The washable cover of a foam underarm roll must open where a steel strap enters the roll, and close again above it. Measured from the strap's middle along the roll's axis, the strap reaches 27 mm up and the foam ends at 58 mm, its radius falling from 36 to 34 mm on the way. Side panels leave an opening that reaches 23 mm either side of the middle. The part closes the left half of this opening, next to a matching piece on the right. The same cover serves both rolls of the lifter, so the strap may lie on either side of the middle. A disc is stitched over the roll's end. Annual quantity: 1,000.

Since the strap can lie left or right, the opening is divided at the middle, and this piece covers one half and runs 20 mm under the right flap. It is cut from the 1 mm coated fabric that suits wiping and washing.

It starts 28 mm above the strap's middle, 1 mm clear of the strap's edge, and runs up to the roll's end. Round the roll its own half measures about 25 mm, for a width of 23 mm seen from the front, and the strip under the right flap about 21 mm more. At the top its own half turns in over the foam's end as far as the roll's axis, which gives the disc something to be stitched to. The outer edge is sewn to the left side panel. The other edge stays free and shuts with hook and loop, so that the cover can be opened past the strap. Flaps that both end at the middle only butt, and hook and loop needs an overlap. So this flap runs 20 mm past the middle and lies under the right one, a cloth's thickness deeper, where the foam gives way to it and the tape. This strip ends 2 mm below the foam's end, where the roll's edge begins to round. It isn't stitched to the disc, so that the flaps still open up to there. One half of the tape, 16 mm wide and 25 mm long, is sewn to the strip's outside. The other half, of the same size, is asked of the right flap's designer, on the inside of that flap along its free edge. The outer edge is drawn at the seam line, and the pattern adds 10 mm there for sewing.

The model, in FreeCAD:

```python
"""Roll left flap. y runs up the roll from the strap's middle; the roll's axis lies at x = 53.5, z = -45, and the strap enters from +z."""

import math

import FreeCAD as App
import Part
from FreeCAD import Vector

CLOTH = 1  # the cushions' covers, of coated fabric
STRAP_W = 54
ROLL_X, ROLL_Z, ROLL_TOP, ROLL_ELBOW, ROLL_ANGLE, ROLL_BEND = 53.5, -45, 60, -70, 67, 64
ROLL_R = (35, 41)  # at the top, at the elbow
ROLL_EDGE = 3
GUSSET = 23
UNDERLAP = 20  # past the middle, under the right flap, for hook and loop


def tan(angle):
    return math.tan(math.radians(angle))


def panel(cover, x=(-400, 400), y=(-400, 400), z=(-400, 400)):
    """The panel of a cushion's cover that lies between these seams."""
    return cover.common(Part.makeBox(x[1] - x[0], y[1] - y[0], z[1] - z[0], Vector(x[0], y[0], z[0])))


def cloth(body):
    return body(0).cut(body(CLOTH))


def roll_body(inset):
    """The upright part of the roll, from its top down to where the bend begins."""
    top, knee = (r - inset for r in ROLL_R)
    upright = ROLL_TOP - CLOTH - ROLL_ELBOW - ROLL_BEND * tan(ROLL_ANGLE / 2)
    end = ROLL_TOP - CLOTH - inset
    roll = Part.makeCone(top, knee, upright - inset)
    roll.Placement = App.Placement(Vector(ROLL_X, end, ROLL_Z), App.Rotation(Vector(1, 0, 0), 90))
    rim = [e for e in roll.Edges if abs(e.CenterOfMass.y - end) < 0.001]
    return roll.makeFillet(ROLL_EDGE - inset, rim)


def under_roll(inset):
    """One cloth deeper than the cover."""
    return roll_body(inset + CLOTH)


GUSSET_X, STRAP_GAP = (ROLL_X - GUSSET, ROLL_X + GUSSET), STRAP_W / 2 + 1
LEFT_HALF = (GUSSET_X[0], ROLL_X)

# The outer edge lies at the seam line; the pattern adds 10 there for sewing
flap = panel(cloth(roll_body), x=LEFT_HALF, y=(STRAP_GAP, 400), z=(ROLL_Z, 400))
# The underlap starts a little before the middle, to hang together with the flap, and ends where the roll's edge begins to round
underlap = panel(cloth(under_roll), x=(ROLL_X - CLOTH, ROLL_X + UNDERLAP), y=(STRAP_GAP, ROLL_TOP - CLOTH - ROLL_EDGE), z=(ROLL_Z, 400))

result = flap.fuse(underlap).removeSplitter()
Part.show(result)
```
